A ring round the cable leads its magnetic field through a clamp meter's coil. This half of the ring rides in the jaw that opens. x runs from the centre line, y from the meter's foot.
- It meets the other half at two faces, both square to x and 10.5 mm deep: the tip at x 0.75, y 199.5 to 205.7, and the heel at x 16.7, y 135.2 to 140.
- Gaps there may not exceed 0.05 mm, since readings must repeat.
- The jaw's inner side is at x 17.1 up to y 146.8 and at x 14.3 above; from y 168 it curves to (3.4, 196.8). Leave it 1 mm of plastic below and 2.5 mm above.
- The jaw's outer side is at x 27.4, its crown at y 208. Leave 3.5 mm and 2.2 mm.
- Peak flux at 600 A, 50 Hz: 32 µWb, plus leakage.
- We build 100,000 meters a year, with one each.

Alternating flux would drive eddy currents through solid steel, so the core is a stack of thirty M270-35A sheets, each 0.35 mm thick. They are stamped, which suits the curved outline and the volume.

- The heel is the smallest section: 4.8 × 10.5 = 50 mm². There 32 µWb gives 0.64 T. Leakage comes on top, but leaves room before the steel saturates; this is still to be tested.
- The limb is 6.6 mm wide where it is straight. From the heel up to y 149 it steps back to x 18.3 and is 5.3 mm wide. At its full width it would start at x 17 and break through the jaw's side at 17.1.
- Stamped edges are too rough for the joint. A 0.1 mm gap at the tip alone would take about 40 ampere-turns (0.5 T × 0.1 mm / µ0). Both end faces are therefore stamped with stock and ground. They are parallel.

CAD program (build123d, mm):

```python
"""Moving core."""

from functools import cache
from build123d import *

JAW_OUT = 27.4
JAW_IN = 14.3
ARCH_Y, ARCH = 166.3, [(54, 41), (18.5, 49)]  # radius and angle of the outer arcs
WINDOW_Y, WINDOW_TOP = 168, (3.4, 196.8)
CORE_OUT, CORE_IN, CORE_TOP, STACK = 3.8, 2.7, 2.4, 10.5  # depth under the jaw's outer side, inner side and crown
LEG_Y, LEG_H, HEEL_X, TIP_X = 137.6, 4.8, 16.7, 0.75
CORE_KNEE = (20.2, LEG_Y - LEG_H / 2), (JAW_OUT - CORE_OUT, 143.5)
SET_BACK_X, SET_BACK_Y = 18.3, 149  # above its heel the moving core steps back behind the jaw's wall


def slabs(w, h, *places, r=0):
    with BuildSketch() as sketch, Locations(*places):
        RectangleRounded(w, h, r) if r else Rectangle(w, h)
    return sketch.sketch


def area(x0, x1, y0, y1):
    return slabs(x1 - x0, y1 - y0, ((x0 + x1) / 2, (y0 + y1) / 2))


def grown(outline, by):
    """The outline moved out by so much, in lines and true arcs."""
    if not by:
        return outline
    wire = outline.face().outer_wire().offset_2d(by, kind=Kind.INTERSECTION)
    edges = [e if e.geom_type in (GeomType.LINE, GeomType.CIRCLE) else Edge.make_three_point_arc(e @ 0, e @ 0.5, e @ 1) for e in wire.edges()]
    with BuildSketch() as sketch:
        make_face(edges)
    return sketch.sketch


def corners(sketch, *points):
    return [sketch.vertices().sort_by_distance((*p, 0))[0] for p in points]


@cache
def arch(knee, out=0, top=0):
    """The right half of the jaws' outline, so far under their side and their crown."""
    start = (JAW_OUT - out, ARCH_Y + out - top)
    with BuildSketch() as outside:
        with BuildLine():
            Polyline((-20, knee[0][1]), *knee, start)
            side = JernArc(start, (0, 1), ARCH[0][0] - out, ARCH[0][1])
            crown = JernArc(side @ 1, side % 1, ARCH[1][0] - out, ARCH[1][1])
            Polyline(crown @ 1, (-20, (crown @ 1).Y), (-20, knee[0][1]))
        make_face()
    return outside.sketch


@cache
def window():
    with BuildSketch() as inside:
        with BuildLine():
            Polyline(WINDOW_TOP, (-25, WINDOW_TOP[1]), (-25, LEG_Y + LEG_H / 2 + CORE_IN), (JAW_IN, LEG_Y + LEG_H / 2 + CORE_IN), (JAW_IN, WINDOW_Y))
            TangentArc((JAW_IN, WINDOW_Y), WINDOW_TOP, tangent=(0, 1))
        make_face()
        fillet(corners(inside, WINDOW_TOP), 2.5)
    return inside.sketch


@cache
def core_half(by=0):
    """The right half of the core's ring, grown by so much."""
    return grown(arch(CORE_KNEE, CORE_OUT, CORE_TOP), by) - grown(window(), CORE_IN - by)


def core_outline(moving, stock=0):
    """The fixed core carries the straight leg; both are ground at tip and heel."""
    if moving:
        knee, recess = area(HEEL_X, JAW_OUT - CORE_OUT, LEG_Y - LEG_H / 2, SET_BACK_Y), area(0, SET_BACK_X, LEG_Y + LEG_H / 2, SET_BACK_Y)
        return core_half() + knee - recess - area(-30, TIP_X - stock, 120, 220) - area(-30, HEEL_X - stock, 120, WINDOW_Y)
    return core_half().mirror(Plane.YZ) - area(HEEL_X + stock, 30, 120, 220) - area(TIP_X + stock, 30, WINDOW_Y, 220)


stock = 0

with BuildPart() as core:
    extrude(core_outline(True, stock), STACK / 2, both=True)

result = core.part
```
